A worm gearbox that tilts a welding positioner hangs on its output shaft beside a vertical side plate and needs a support that holds it there without forcing it off the shaft's line. Taking the shaft's axis and the plate's outer face as datums, the gearbox's feet lie 60 mm below the axis, with M8 holes 40 and 110 mm out from the plate and 40 mm to either side; the plate has M8 threads 100 mm below the axis at ±25 mm and 120 mm below it in the middle, and a floor channel begins 176 mm down. The support takes 1,050 / (15.4 × 0.96) = 71 N m about the shaft, either way, and 1.3 kN across it, in dust and spatter; output is 300 a year.

Feet that lie flat and a plate that stands upright call for an angle. It is sawn 120 mm long from S235 angle, which saves a weld and the distortion that comes with it.

Both outer faces are milled square to each other. Rolled angle is not square enough: tightening the screws would tilt the gearbox and bend its shaft. All seven holes are 9 mm for M8, so the gearbox first settles on the shaft and the bracket is tightened afterwards.

The legs are 9 mm thick. If the torque and the side force added up, they would give 71 + 1.3 × 60 = 149 N m, or 149 / 0.08 = 1.9 kN on the feet of one side. These lie on average 66 mm from the upright leg, so half the width sees 1,860 × 66 / 810 = 152 MPa, below the 235 MPa yield.

The long leg reaches 127 mm, past the outer feet. The short one drops 79 mm and stays well above the channel.

CAD program (CadQuery, mm):

```python
"""Reducer bracket. Drawn upside down, lying on its long leg: z = 0 is the face under the gearbox's feet, 60 below the shaft's axis, and x = 0 is the plate's outer face."""

import cadquery as cq

SIDES = (-1, 1)  # left, right
CLEAR = {3: 3.4, 4: 4.5, 5: 5.5, 6: 6.6, 8: 9, 10: 11, 12: 13.5, 16: 17.5}  # ISO 273 medium
PLATE = 12
UPRIGHT_IN = 240
UPRIGHT_OUT = UPRIGHT_IN + PLATE
WORM_BASE = 60
WORM_FOOT_X = 35
WORM_FOOT_IN = 20
WORM_FEET = [(a * WORM_FOOT_X, b * (WORM_BASE - WORM_FOOT_IN)) for a in SIDES for b in SIDES]
TILT_WORM_X = 327
BRACKET_W, BRACKET_REACH, BRACKET_DROP, BRACKET_T, BRACKET_CHAMFER = 120, 127, 79, 9, 2  # angle 130 x 80 x 10, milled square outside
BRACKET_HOLES = [(-25, -40), (0, -60), (25, -40)]


def holes(plane, places, d, depth):
    return cq.Workplane(plane).pushPoints(places).circle(d / 2).extrude(depth)


# the rolled angle's root fillet is not drawn; it lies clear of the screws' heads
section = [(0, 0), (BRACKET_REACH, 0), (BRACKET_REACH, BRACKET_T), (BRACKET_T, BRACKET_T), (BRACKET_T, BRACKET_DROP), (0, BRACKET_DROP)]

result = (
    cq.Workplane("XZ")
    .polyline(section)
    .close()
    .extrude(BRACKET_W / 2, both=True)
    .edges("|Y")
    .edges(">X")
    .edges("<Z")
    .chamfer(BRACKET_CHAMFER)
    .cut(holes("YZ", [(y, -z) for y, z in BRACKET_HOLES], CLEAR[8], BRACKET_T))
    .cut(holes("XY", [(TILT_WORM_X - UPRIGHT_OUT + x, y) for x, y in WORM_FEET], CLEAR[8], BRACKET_T))
)
```
